We need 30,000 upper housings a year for a robotic mower; each closes a tub against rain and carries the controls in full sun. In mm from the lawn under the rear axle's middle (y rearward, z up), it meets the tub's foam-sealed rim at z 134 with 14 screws; a 14 dial spindle on the axis y −171; an 80 × 60 keypad film at y −94 with four keys 18.6 apart and a display; a stop button hinged on two pins of 5 diameter at y 10.5, z 190.9, whose magnet is read from inside; and four coil springs of 11 bore, standing at x ±45, y −272, z 137 and x ±82, y 62, z 152, that carry a floating outer shell. Two tubes of that shell, 16 across, hang at x 0, y −285 and y 62, 3 above the lid, and must be stopped after 5 of travel any way, in bumps of up to 0.4 J. Four boards hang under the lid on ten 2.9 screws: the keypad's at y −91, one under the stop button's magnet at y −29.5, and one under each tube. The lid also holds two rain electrodes of 3 diameter at x 40, y −127 and −135, and a collar that closes the stop button's hinge, with two screws at x ±45.8, y −12.2. It must clear two boards in the tub that sense lifting, at x ±49.5, y −315, whose plugs reach up to z 147.7.

Sun on the controls decides for ASA, injection moulded in a straight pull, with walls of 3 mm.

A hump lifts keypad, dial and stop button to where the hand finds them, while the lid stays lower round it, where the shell's springs stand. The springs grip spigots of 11.35 mm, 0.35 over their bore. Round each hanging tube stand two arcs of a fence, inner radius 13.1 mm, which leaves 5.1 mm of travel; they are 3.2 mm thick and 10 high, with rounded roots, since they take the bumps.

The stop button lies in a well with a closed 3 mm floor, so its magnet is read through the wall and no plunger needs sealing. The well drains to the rear, and two pips stop the button about 2.5 mm above its floor, which leaves room for some dirt. Under each key is a 16 mm hole, over which the film can flex; the film itself seals the holes. A 20 mm hole in the rear dome takes a vent membrane.

Of the nine ticks round the dial, the frontmost has its floor at z 184.1, the others at 184.6. The keypad's field falls below the dial's dish there, and a floor at 184.6 would leave the tick 0.14 mm deep at its inner end and nothing at its outer one. At 184.1 it is 0.64 mm deep at its inner end and 0.45 at its outer one, over 2.4 mm of wall.

The part in CadQuery (millimetres):

```python
"""Lid."""

import math
import cadquery as cq

wall = 3
tub_wall = 3.5
thin_wall = 2.5
rib = 1.8
corner_r = 1.5  # in the corners where walls meet
lean = math.tan(math.radians(1.5))
fine_lean = math.tan(math.radians(0.7))
fit_lean = 0.01  # on faces that guide or seat
boss_d = 7
clear_d = 3.9
small_boss_d = 6
small_pilot_d = 2.3
small_pilot_depth = 9
lid_pilot_depth = 6.9
board_t = 1.6
glue_gap = 0.1
bump_travel = 5
post_spots = [(45, -272, 137), (82, 62, 152)]
post_spring_d = 15
post_wire = 2
post_spigot = 4
post_grip = 0.35
bump_spots = [(y, z) for y, (_, _, z) in zip((-285, 62), post_spots)]  # nose and tail: y, and the lid's face there
bump_tube_d = 16
bump_board_drop = 11
fence_t = 3.2
fence_h = 10
tub_plan = [(66, -348), (104, -310), (104, 100)]
tub_r = 14
rim_z = 134
flange_w = 7.5
lid_screws = [(56, -357), (102, -327), (114.5, -245), (114.5, -150), (114.5, -54), (114.5, 54), (48, 110.5)]
lid_top, lid_nose_w, nose_rib_x, nose_rib_y = rim_z + wall, 11, 26, -256
dome_plan, dome_z = [(68, -246), (94, -220), (94, 88)], 152
vent_spot = (-40, 62)
vent_d = 20
console_plan = [(30, -226), (53, -200), (66, -60), (67, 24)]
console_y, console_z, console_tilt, hump_r, deck_r = -50, 195.5, 3.1, 6, 3
field_plan, field_radii = [(22, -216), (44, -194), (46.5, -60.5), (0, -53.5)], (24, 24, 12, 220)  # the last radius bows its rear edge
field_z, field_tilt, field_flank = 191.3, 2.4, 1.3
bead_insets, bead_h = (0.6, 2.8), 0.7
key_y, key_pitch, key_d = -78.5, 18.6, 16  # the film flexes over the whole hole under each key
display_y, display_size = -106, (44, 14)
keypad_y = -94
keypad_size = (80, 60)
rain_spots = [(40, -127), (40, -135)]
rain_d = 3
rain_z = 179
stop_y, deck_z, well_z, well_gap, drain_size = -21.5, 196, 181, 1, (30, 30)
stop_sections = [(0, 40, -26.5, 26.5, 2, 16), (19, 36, -20.5, 18.5, 9, 11), (24.5, 33.5, -17, 14.5, 9, 9)]  # height, half width, front, back, corner radii
stop_turn = 7
stop_flange_t = 2.6
stop_flange_z = -thin_wall - stop_flange_t
pivot_y, pivot_d, pivot_play, saddle_x = 32, 5, 0.25, (19.4, 23)
rest_spot, rest_d = (30, -26.4), 3
stop_magnet_y = -8
stop_spring_x = 22
stop_spigot = (6.4, 3)
frame_x = 54
frame_front = 3
frame_back = 35.5
frame_r = 38
frame_spots = [(45.8, 9.3), (-45.8, 9.3)]
frame_seat = -2.8
frame_boss_z = frame_seat - 2.2
caster_x = 49.5
caster_y = -315
lift_dome_size = (45, 48)
lift_dome_y = 9.5
lift_dome_r = 6
cutter_y = -171
drum_top = 174
dial_turn, dial_steps = 288, 8
spindle_d = 14
spindle_z = (189, 197)
end_play, cap_collar_h, spindle_ring_z = 1.3, 0.7, 183.5  # end play each way, for the stack of five mouldings
dial_r = 33.5
dial_top = 203
dish_r, dish_z = 43, 185
panel_at = (0, -91, 179)
panel_holes = [(x, y) for x in (-37, 37) for y in (-20, 21)]
hall_holes = [(-13.5, 0), (13.5, 0)]
stop_board_z = well_z - 2 * wall


def both(spots):
    """Places on the left, and their mirror images on the right."""
    return [(side * spot[0], *spot[1:]) for spot in spots for side in (1, -1)]


def together(parts):
    """Several bodies on one workplane."""
    return cq.Workplane().newObject([solid for part in parts for solid in part.solids().vals()])


def flat(points, plane, radii):
    """The outline of a polygon on a plane, its corners rounded by the radii."""
    face = cq.Face.makeFromWires(cq.Wire.makePolygon([cq.Vector(*point) for point in points], close=True))
    for point, r in zip(points, radii):
        if r:
            corner = min(face.Vertices(), key=lambda v: (v.Center() - cq.Vector(*point)).Length)
            face = face.fillet2D(r, [corner])
    return face.outerWire().moved(cq.Location(plane))


def shrunk(points, inset):
    """The corners of a polygon whose sides are all moved in by inset."""
    corners, moved = [cq.Vector(*p) for p in points], []
    way = math.copysign(1, sum(a.cross(b).z for a, b in zip(corners, corners[1:] + corners)))
    for before, here, after in zip(corners[-1:] + corners, corners, corners[1:] + corners):
        a, b = (cq.Vector(-d.y, d.x).normalized() for d in (here - before, after - here))
        corner = here + (a + b) * (way * inset / (1 + a.dot(b)))
        moved.append((corner.x, corner.y))
    return moved


def plan(half, z, inset=0.0, r=0):
    """The outline through the left half's corners and their mirror images, moved in by inset."""
    left = list(zip(half, r if isinstance(r, tuple) else [r] * len(half)))
    corners, radii = map(list, zip(*left, *(((-x, y), k) for (x, y), k in left[::-1] if x)))
    plane = z if isinstance(z, cq.Plane) else cq.Plane((0, 0, z), (1, 0, 0), (0, 0, 1))
    return flat(shrunk(corners, inset), plane, [max(k - inset, 0.8) if k else 0 for k in radii])


def oblong(size, y=0):
    return [(size[0] / 2, y - size[1] / 2), (size[0] / 2, y + size[1] / 2)]


def ruled(sections):
    """A solid ruled through the sections, its flat sides true planes."""
    def is_flat(face):
        if any(abs(edge.Length() - (edge.endPoint() - edge.startPoint()).Length) > 1e-6 for edge in face.Edges()):
            return False
        a, b, c, d = (vertex.Center() for vertex in face.Vertices())
        return abs((b - a).cross(c - a).normalized().dot(d - a)) < 1e-6

    faces = []
    for face in cq.Solid.makeLoft(sections, True).Faces():
        if face.geomType() != "PLANE" and is_flat(face):
            sides = [cq.Edge.makeLine(edge.startPoint(), edge.endPoint()) for edge in face.Edges()]
            face = cq.Face.makeFromWires(cq.Wire.assembleEdges(sides))
        faces.append(face)
    return cq.Workplane(obj=cq.Solid.makeSolid(cq.Shell.makeShell(faces)))


def tapered(half, root, tip, inset=0.0, r=0, slope=lean):
    """A plan carried from its root to its tip, narrowing by the slope."""
    return ruled([plan(half, z, inset + slope * abs(z - root), r) for z in (root, tip)])


def eased(body, r):
    """The body with the edges of its top face rounded."""
    return body.faces(">Z").edges().fillet(r)


def level(body, z):
    """The body's largest level face at that height."""
    return max((face for face in body.faces("|Z").vals() if abs(face.Center().z - z) < 0.01), key=lambda face: face.Area())


def post(x, y, d, root, tip, slope=fine_lean):
    """An upright round from root to tip; d is its size at the tip."""
    foot, way, height = cq.Vector(x, y, root), cq.Vector(0, 0, tip - root), abs(tip - root)
    if slope:
        return cq.Workplane(obj=cq.Solid.makeCone(d / 2 + slope * height, d / 2, height, foot, way))
    return cq.Workplane(obj=cq.Solid.makeCylinder(d / 2, height, foot, way))


def bore(x, y, d, start, end):
    return post(x, y, d, start, end, 0)


def web(a, b, root, tip, t=rib, slope=fine_lean):
    """A drafted rib between two places."""
    angle = math.degrees(math.atan2(b[1] - a[1], b[0] - a[0]))
    body = tapered(oblong((math.dist(a, b), t)), root, tip, slope=slope)
    return body.rotate((0, 0, 0), (0, 0, 1), angle).translate(((a[0] + b[0]) / 2, (a[1] + b[1]) / 2, 0))


def tilted(z, angle, rise=0.0):
    normal = cq.Vector(0, -math.sin(math.radians(angle)), math.cos(math.radians(angle)))
    return cq.Plane(cq.Vector(0, console_y, z) + normal * rise, cq.Vector(1, 0, 0), normal)


def on_console(half):
    return [(x, y - console_y) for x, y in half]


def field_outline(rise, inset):
    return plan(on_console(field_plan), tilted(field_z, field_tilt, rise), inset, field_radii)


def collar_body(top, foot, inset, slope=lean):
    """The outline of the collar behind the stop cap, cut square at its two ends; its origin lies at x 0, y stop_y, z deck_z."""
    ends = tapered([(frame_x + 9, frame_front), (frame_x + 9, frame_back + 9)], top, foot, inset, slope=slope)
    return tapered([(frame_x, -frame_back), (frame_x, frame_back)], top, foot, inset, (0, frame_r), slope).intersect(ends)


def console(depth=0.0):
    """The hump that shows in the shell's recess; with depth, the room inside it."""
    half = on_console(console_plan)
    shoulder, slope = (tilted(console_z, console_tilt, rise) for rise in (-9 - 0.45 * depth, -depth))
    hump = ruled([plan(console_plan, dome_z - 6, depth - 13, 20), plan(half, shoulder, depth - 10.5, 20),
                  plan(half, slope, 0.45 * depth, 20)])
    hump = hump.edges().filter(lambda edge: abs(shoulder.toLocalCoords(edge.Center()).z) < 1e-3).fillet(hump_r - depth)
    above = cq.Workplane(origin=(0, console_y, deck_z - depth)).box(300, 400, 50, centered=(True, True, False))
    hump = hump.cut(above, clean=False)
    deck, ramp = hump.faces(">Z").val(), hump.faces(cq.selectors.ParallelDirSelector(slope.zDir)).val()
    edges = [edge for face, other in ((deck, ramp), (ramp, deck)) for edge in face.Edges()
             if not any(edge.isSame(shared) for shared in other.Edges())]
    hump = hump.newObject(edges).fillet(deck_r - depth / 2)
    dish = ruled([field_outline(rise - depth, -field_flank * rise - 0.35 * depth) for rise in (0, 8)])
    ring = post(0, cutter_y, 2 * (dish_r + 0.7 * depth - 1.5), dish_z + 12, dish_z - depth, 0.3)
    # The well follows the stop cap, and widens behind it for the collar
    floor, (_, cap_x, front, back, *radii) = well_z - deck_z - depth, stop_sections[0]
    well = [tapered([(cap_x, front), (cap_x, back)], 2, floor, -well_gap - depth, tuple(radii)), collar_body(2, floor, -depth)]
    well.append(tapered(oblong(drain_size, frame_back + drain_size[1] / 2 - 2), 2, floor, -depth, 2))  # its drain
    return hump.cut(dish).cut(ring).cut(together(well).translate((0, stop_y, deck_z)))


def lid_body(depth=0.0):
    dome = tapered(dome_plan, rim_z + 1 - bool(depth) * 2, dome_z - depth, depth, 14, 0.15)
    body = eased(dome, corner_r + 0.5).union(console(depth))
    shoulder = level(body, dome_z - depth)
    return body.newObject(shoulder.innerWires()[0].Edges()).fillet(corner_r)


def lift_domes(depth=0.0):
    """The lid's two domes over the lift boards; with depth, their hollows."""
    dome = tapered(oblong(lift_dome_size, lift_dome_y), rim_z + 1 - bool(depth) * 2, dome_z - depth, depth, lift_dome_r)
    dome = eased(dome, corner_r + wall - depth)
    return [dome.translate((x, y, 0)) for x, y in both([(caster_x, caster_y)])]


def lid_feet():
    """Where boards hang under the lid: x, y, the top of the boss, the board's face."""
    feet = [(panel_at[0] + x, panel_at[1] + y, field_z - 4.4 + (y > 0) * 1.7, panel_at[2] + board_t) for x, y in panel_holes]
    feet += [(x, stop_y + stop_magnet_y + y, well_z - 1, stop_board_z) for x, y in hall_holes]
    return feet + [(x, bump_y + y, z - 2, z - bump_board_drop) for bump_y, z in bump_spots for x, y in hall_holes]


def keys():
    return [((k - 1.5) * key_pitch, key_y) for k in range(4)]


def stop_saddle():
    """An open bearing for the stop cap's pivot, which the collar closes; its origin lies at x 0, y stop_y, z deck_z."""
    r, top = (pivot_d + pivot_play) / 2, -thin_wall - 0.1
    cheek = web((sum(saddle_x) / 2, pivot_y - r - 2), (sum(saddle_x) / 2, frame_back + 1), well_z - deck_z - 1, top, saddle_x[1] - saddle_x[0])
    floor = stop_flange_z - r
    slot = (
        cq.Workplane("YZ")
        .polyline([(pivot_y - r + 0.1, floor), (pivot_y + r - 0.1, floor), (pivot_y + r + 0.15, 0), (pivot_y - r - 0.15, 0)])
        .close()
        .extrude(60, both=True)
        .edges("|X").edges("<Z").fillet(2)
    )
    return cheek.cut(slot)


spigot_d = post_spring_d - 2 * post_wire + post_grip
lid = tapered(tub_plan, rim_z, lid_top, -flange_w, tub_r)
lid = lid.union(together([post(x, y, boss_d + 3, rim_z, lid_top) for x, y in both(lid_screws[1:])]))
lid = lid.union(tapered(oblong((2 * lid_screws[0][0] + lid_nose_w, lid_nose_w), lid_screws[0][1]), rim_z, lid_top, r=5, slope=fine_lean))
lid = lid.union(together([lid_body(), *lift_domes()]))
lid = lid.newObject([edge for wire in level(lid, lid_top).innerWires() for edge in wire.Edges()]).fillet(corner_r)
lid = lid.newObject([edge for edge in level(lid, well_z).Edges() if edge.positionAt(0.5).y < stop_y + frame_back - 1]).fillet(1)
lid = lid.cut(together([lid_body(wall), *lift_domes(wall)]))

# Lip that centres it in the tub, and ribs under the nose
lip = tapered(tub_plan, rim_z, rim_z - 3, tub_wall + 0.4, tub_r)
lid = lid.union(lip.cut(tapered(tub_plan, rim_z - 3, rim_z, tub_wall + 0.4 + rib, tub_r)))
lid = lid.union(together(
    [web((-99.5, nose_rib_y), (99.5, nose_rib_y), rim_z + 0.5, rim_z - 5)]
    + [web((x, tub_plan[0][1] + 4.5), (x, nose_rib_y), rim_z + 0.5, rim_z - 5) for x in (nose_rib_x, -nose_rib_x)]
))

# Spigots of the shell posts, and the fences that end the shell's travel at nose and tail
lid = lid.union(together([
    bore(x, y, spigot_d, z, z + post_spigot - 0.5)
    .union(post(x, y, spigot_d - 1, z + post_spigot - 0.5, z + post_spigot, 1))
    .cut(post(x, y, spigot_d - 4, z + post_spigot, z))
    for x, y, z in both(post_spots)
]))
fence = bump_tube_d / 2 + bump_travel + 0.1
section = [(fence - 2, -1), (fence + fence_t + 2, -1), (fence + fence_t + 2, 0), (fence + fence_t, 0), (fence + fence_t - 0.4, fence_h),
           (fence + 0.1, fence_h), (fence, 0), (fence - 2, 0)]
section_wire = flat(section, cq.Plane.named("XZ"), [0, 0, 0, corner_r, 0, 0, corner_r, 0])
half_fence = cq.Workplane("XZ").newObject([section_wire]).toPending().revolve(168, (0, 0, 0), (0, 1, 0))
lid = lid.union(together([half_fence.rotate((0, 0, 0), (0, 0, 1), a + 6).translate((0, y, z)) for y, z in bump_spots for a in (0, 180)]))

# The stop cap's saddles and spring spigots, and two pips on which it lands well above the dirt on the well's floor
saddle = stop_saddle().translate((0, stop_y, deck_z))
rest_z = deck_z + stop_flange_z - (pivot_y - rest_spot[1] + rest_d / 2) * math.tan(math.radians(stop_turn))
lid = lid.union(together([saddle, saddle.mirror("YZ")] + [post(x, stop_y + y, rest_d, well_z - 1, rest_z) for x, y in both([rest_spot])]))
lid = lid.union(together([post(x, stop_y, stop_spigot[0], well_z - 1, well_z + stop_spigot[1], 0.1) for x in (stop_spring_x, -stop_spring_x)]))
lid = lid.union(together([post(x, stop_y + y, small_boss_d, well_z - 1, deck_z + frame_boss_z) for x, y in frame_spots]))  # blind bosses for the collar

# The bead round the keypad's sides and back
bead = [ruled([field_outline(rise, inset + way * rise) for rise in (-0.3, bead_h)]) for inset, way in zip(bead_insets, (1, -1))]
bead_front = cq.Workplane(origin=(0, keypad_y - keypad_size[1] / 2 - 100, field_z)).box(200, 200, 200)
lid = lid.union(bead[0].cut(bead[1]).cut(bead_front))

# Bearing of the dial's spindle, bosses of boards and electrodes
lid = lid.union(together([
    post(0, cutter_y, spindle_d + 5.5, dish_z - 1, drum_top + wall + cap_collar_h + end_play),
    post(0, cutter_y, spindle_d + 7.5, dish_z - 1, spindle_z[0] - end_play),
]))
lid = lid.union(together([post(x, stop_y + stop_magnet_y + y, small_boss_d, well_z - 1, well_z + wall) for x, y in hall_holes]))
lid = lid.union(together([post(x, y, small_boss_d, top, face) for x, y, top, face in lid_feet()]))
lid = lid.union(together([post(x, y, 6.5, field_z - 4.5, rain_z + 3.5) for x, y in rain_spots]))

holes = [bore(x, y, clear_d, rim_z - 1, lid_top + 1) for x, y in both(lid_screws)]
holes += [bore(x, y, small_pilot_d, face, face + lid_pilot_depth) for x, y, top, face in lid_feet()]
holes += [post(0, cutter_y, spindle_d + 0.25, drum_top, spindle_z[0], fit_lean), bore(0, cutter_y, spindle_d + 3.2, spindle_ring_z, dial_top)]
holes += [post(x, stop_y, 3, well_z - wall, well_z + 1, lean) for x in (stop_spring_x, -stop_spring_x)]
holes += [bore(x, stop_y + y, small_pilot_d, deck_z + frame_boss_z, deck_z + frame_boss_z - small_pilot_depth) for x, y in frame_spots]
holes += [bore(x, y, rain_d + glue_gap, rain_z, deck_z) for x, y in rain_spots] + [bore(*vent_spot, vent_d, dome_z - 4, dome_z + 1)]
holes += [bore(x, y, key_d, field_z - 5, deck_z) for x, y in keys()] + [tapered(oblong(display_size, display_y), field_z - 7, deck_z, r=2, slope=-lean)]
lid = lid.cut(together(holes))

# The frontmost tick goes deeper, since the keypad's field lies below the dish there
ticks = [
    cq.Workplane(origin=(dial_r + 2, 0, dish_z - (0.4 if k else 0.9)))
    .box(4.5, 1.2, 1, centered=(False, True, False))
    .rotate((0, 0, 0), (0, 0, 1), -90 - k * dial_turn / dial_steps)
    .translate((0, cutter_y, 0))
    for k in range(dial_steps + 1)
]
lid = lid.cut(together(ticks))

result = lid
```
